Four AAA cells in a toy's battery bay are wired in series. This part joins the plus of one cell to the minus of its neighbour at the bay's end wall. Depth is measured from that wall into the bay, height from the cells' axes.

- Cell axes 11 mm apart.
- A pocket on the wall, open below, holds the part: 20.4 mm long, 0.5 mm deep, up to 3.35 mm high. Midway, a slot 3.4 × 1 mm leads up through the bay's roof, whose top is at 6.9 mm.
- Plus end: plastic shoulders, 4.1 mm apart, stop the cell at depth 1.5 mm. A pip at least 0.8 mm high must make contact; a flat cell end must not.
- Minus end: a coil spring, 2.7 mm inside, is soldered on and presses with up to 8.4 N.
- Carries about 0.6 A, briefly 1.5 A.
- It must not fall out when the cells are changed.
- 300,000 a year.

The plus end sets the shape. Contact has to happen between 0.7 mm, where the shortest pip ends, and 1.5 mm, where a flat end stops. I aim for the middle: a 0.3 mm plate with a dimple 0.8 mm high touches at 1.1 mm.

The same dimple, 2.7 mm across at its foot, centres the spring at the minus end, so one shape serves both places. The plate is 20.2 × 6.6 mm and slides up into the pocket from below. A 3 mm tag rises through the roof and is folded over it, which keeps the plate from dropping out.

Mild steel DC01 stamps and folds easily. Nickel plating gives clean contact and takes solder. Steel's resistance doesn't matter over this distance: 11 mm of a 6.6 × 0.3 mm section is about 0.7 mΩ, or 1 mV at 1.5 A.

CAD program (CadQuery, mm):

```python
"""Bridge contact."""

import cadquery as cq

WALL = 1.4  # thickness of the bay's roof
CELL_PITCH = 11
CELL_Z = 12.8
BAY_TOP = 18.3
BAY_ROOF = BAY_TOP + WALL
CONTACT_T, CONTACT_REACH, CONTACT_HALF_H, CONTACT_CORNER, CONTACT_PLAY = 0.3, 4.6, 3.3, 0.8, 0.2
DIMPLE_D, DIMPLE_H = 1.1, 0.8
TAG_W = 3
TAG_FOLD = 3
TAG_R = 0.3
TAG_EYE = 1.5
TAG_RISE = BAY_ROOF - CELL_Z


def dimples(cells):
    return [((k - (cells - 1) / 2) * CELL_PITCH, 0) for k in range(cells)]


def folded_tag():
    knee, bend = TAG_RISE - TAG_R, TAG_R + CONTACT_T
    return (
        cq.Workplane("YZ")
        .hLine(knee)
        .tangentArcPoint((bend, bend))
        .vLine(TAG_FOLD)
        .hLine(-CONTACT_T)
        .vLine(-TAG_FOLD)
        .tangentArcPoint((-TAG_R, -TAG_R))
        .hLine(-knee)
        .close()
        .extrude(TAG_W / 2, both=True)
        .edges("|Y and >Z")
        .fillet(CONTACT_CORNER)
        .faces(">Y")
        .workplane(origin=(0, 0, bend + TAG_FOLD - TAG_W / 2))
        .hole(TAG_EYE)
    )


def contact(cells):
    """A plate with a dimple for each cell, and a tag with an eye, which stays empty on a bridge; y is up, and z points into the bay."""
    half = dimples(cells)[-1][0] + CONTACT_REACH
    cone = cq.Solid.makeCone(DIMPLE_D / 2 + DIMPLE_H, DIMPLE_D / 2, DIMPLE_H)
    cones = cq.Workplane("XY").pushPoints(dimples(cells)).eachpoint(lambda loc: cone.moved(loc))
    return (
        cq.Workplane("XY")
        .rect(2 * half, 2 * CONTACT_HALF_H)
        .extrude(CONTACT_T)
        .edges("|Z")
        .fillet(CONTACT_CORNER)
        .union(folded_tag())
        .edges("|Z")
        .edges(
            cq.selectors.BoxSelector(
                (-TAG_W / 2 - 0.1, CONTACT_HALF_H - 0.1, -0.1),
                (TAG_W / 2 + 0.1, CONTACT_HALF_H + 0.1, CONTACT_T + 0.1),
            )
        )
        .fillet(CONTACT_PLAY)
        .union(cones.translate((0, 0, CONTACT_T)))
        .cut(cones)
    )


cells = 2

result = contact(cells)
```
